An apple of up to 90 mm diameter comes toward this blade, turning clockwise as seen from behind and advancing 6.5 mm a turn. The blade cuts out the core and leaves one spiral slice. A fork hub, 21 mm across, follows through the core's hole and needs 1 mm of clearance all round. The core may be 30 mm wide at most.

The datum is an M5 stud on a flat seat. Seen from behind the apple, its axis of rotation lies 68.5 mm above the stud and 3 mm to the right. The seat is slanted 2.5 degrees, its left side further from the apple. A ledge 8.1 mm below the stud, 16.5 to 23 mm to the left, can carry the blade's foot. A 20 mm washer and wing nut clamp it, and the user must be able to swing it aside.

The drive gives up to 1.7 N m. Acid, water, 100,000 a year.

One sheet can do both cuts: 0.8 mm stainless 420, pressed, hardened and ground.

The ring is a drawn collar, 25 mm in bore and 5.5 mm high, standing away from the apple. That leaves the hub about 1.7 mm, tilt included. Its mouth is ground to an edge about 27 mm across.

Below it runs the knife, with a 15 degree bevel on the face away from the fruit, from the ring out to 55 mm radius, beyond the largest apple. It is on the right, where the flesh arrives at the bottom of its turn. From 11.5 mm above the stud the sheet leans out 5 degrees, so that with the slanted seat it lies along the cut spiral. A pressed bead, 1.1 mm high, stiffens it.

1.7 N m at a mean radius of 29 mm pushes the knife left with 59 N. That turns the blade down onto the ledge with about 120 N, so the straight foot takes the push and friction under the washer needn't. The 5.2 mm hole lets it pivot.

The model, in CadQuery:

```python
"""Coring blade, drawn about its ring, not about the stud.

The origin is the ring's centre, on the sheet's face toward the apple. Seen from behind the apple,
X points left, Y up along the leaning sheet and Z away from the viewer. The stud is at CORER_FOOT.
AXIS_Z, END_X, STUD_Y and STUD_Z are places in the whole machine, and serve only to find it.
"""

from math import radians, sin, tan
import cadquery as cq

AXIS_Z = 130
END_X = 119.5
STUD_Y, STUD_Z, STUD_HOLE = 3, 61.5, 5.2
CORER_T, RING_D, RING_H, RING_FLARE = 0.8, 25, 5.5, 1.6
RING_EDGE = [(RING_D / 2 + 1, 0.3), (RING_D / 2, 3.3)]  # ground mouth
KNIFE, KNIFE_ANGLE, KNIFE_LAND = [(-2, -11), (-14.5, -62)], 15, 0.1
KNIFE_BEVEL = (2.3, 44)  # along the edge, from the ring's collar to beyond the largest fruit; it ends above the kink
CORER_END = -77
CORER_OUTLINE = [KNIFE[0], (*KNIFE[1], 8), (-13, CORER_END, 8), (32, CORER_END, 5), (32, -45, 60), (21, 7, 18), (2, 13.3), (0, 0)]
BEAD, BEAD_R, BEAD_H = [(-2, -52), (17.5, -15)], 3, 1.1
KNIFE_LEAN, KINK = 5, 11.5
KNIFE_SET, KNIFE_SEAT = 2.5, 0.9
STUD = cq.Location(cq.Plane.named("YZ", (END_X + KNIFE_SEAT, STUD_Y, STUD_Z))) * cq.Location((0, 0, 0), (0, 1, 0), -KNIFE_SET)
LEANING = STUD * cq.Location((0, KINK, 0)) * cq.Location((0, 0, 0), (1, 0, 0), KNIFE_LEAN)

# the ring's mouth is centred where the spindle's axis meets its plane
MOUTH = cq.Plane(LEANING * cq.Location((0, 0, RING_EDGE[1][1])))
SPINDLE_X = (MOUTH.origin - cq.Vector(0, 0, AXIS_Z)).dot(MOUTH.zDir) / MOUTH.zDir.x
CORER = MOUTH.toLocalCoords(cq.Vector(SPINDLE_X, 0, AXIS_Z))
KINK_Y = -CORER.y
CORER_FOOT = (
    cq.Location((-CORER.x, KINK_Y, 0))
    * cq.Location((0, 0, 0), (1, 0, 0), -KNIFE_LEAN)
    * cq.Location((0, -KINK, 0))
)


def outline(corners, plane="XY"):
    """A closed wire through corners (x, y) or (x, y, radius); the first corner is sharp."""
    points = [cq.Vector(c[0], c[1], 0) for c in corners]
    wire = cq.Workplane(plane).moveTo(points[0].x, points[0].y)
    for i in range(1, len(corners)):
        p = points[i]
        if len(corners[i]) < 3:
            wire = wire.lineTo(p.x, p.y)
            continue
        r = corners[i][2]
        u = (points[i - 1] - p).normalized()
        v = (points[(i + 1) % len(points)] - p).normalized()
        half = u.getAngle(v) / 2
        start, end = p + u * (r / tan(half)), p + v * (r / tan(half))
        middle = p + (u + v).normalized() * (r / sin(half) - r)
        wire = wire.lineTo(start.x, start.y).threePointArc((middle.x, middle.y), (end.x, end.y))
    return wire.close()


def turned(corners):
    """A body of revolution about Z through corners (r, z) or (r, z, radius)."""
    return outline(corners, "XZ").revolve(360, (0, 0, 0), (0, 1, 0))


def corer_form(t):
    """All that lies under the drawn sheet's lower face (t = 0) or upper face (t = CORER_T): ring, foot and bead."""
    r, top, bead = RING_D / 2 + t, RING_H + RING_FLARE + t, BEAD_R + t
    a, b = [cq.Vector(*p, 0) for p in BEAD]
    end = (b - a).Length + bead
    ring = turned([(0, -10), (110, -10), (110, t), (r, t, RING_FLARE + CORER_T - t), (r, top, RING_FLARE + t), (0, top)])
    foot = outline(
        [(KINK_Y + 2, -1), (KINK_Y + 2, t), (KINK_Y, t, 10 - t), (KINK_Y - 35, t + 35 * tan(radians(KNIFE_LEAN))), (KINK_Y - 35, -1)],
        "YZ",
    ).extrude(50, both=True)
    along = cq.Plane(origin=a + cq.Vector(0, 0, BEAD_H - BEAD_R), normal=b - a)
    rib = turned([(0, -bead), (bead, -bead, bead - 0.01), (bead, end, bead - 0.01), (0, end)])
    return ring.union(foot).union(cq.Workplane(obj=rib.val().moved(cq.Location(along))))


def corer_plan():
    """The blade's outline with the ring, as high as the ring."""
    return outline(CORER_OUTLINE).extrude(RING_H).union(cq.Workplane("XY").circle(RING_EDGE[0][0]).extrude(RING_H))


a, b = [cq.Vector(*p, 0) for p in KNIFE]
blade = corer_form(CORER_T).cut(corer_form(0)).intersect(corer_plan())
blade = blade.cut(cq.Workplane(cq.Plane(CORER_FOOT)).circle(STUD_HOLE / 2).extrude(10, both=True))
blade = blade.cut(turned([(0, RING_EDGE[0][1]), *RING_EDGE, (0, RING_EDGE[1][1])]))
edge = cq.Plane(
    origin=a + (b - a).normalized() * KNIFE_BEVEL[0],
    xDir=cq.Vector(0, 0, 1).cross(b - a),
    normal=b - a,
)
bevel = outline(
    [(-1, KNIFE_LAND), (0, KNIFE_LAND), (1 / tan(radians(KNIFE_ANGLE)), KNIFE_LAND + 1), (-1, KNIFE_LAND + 1)],
    edge,
).extrude(KNIFE_BEVEL[1] - KNIFE_BEVEL[0])

result = blade.cut(bevel)
```
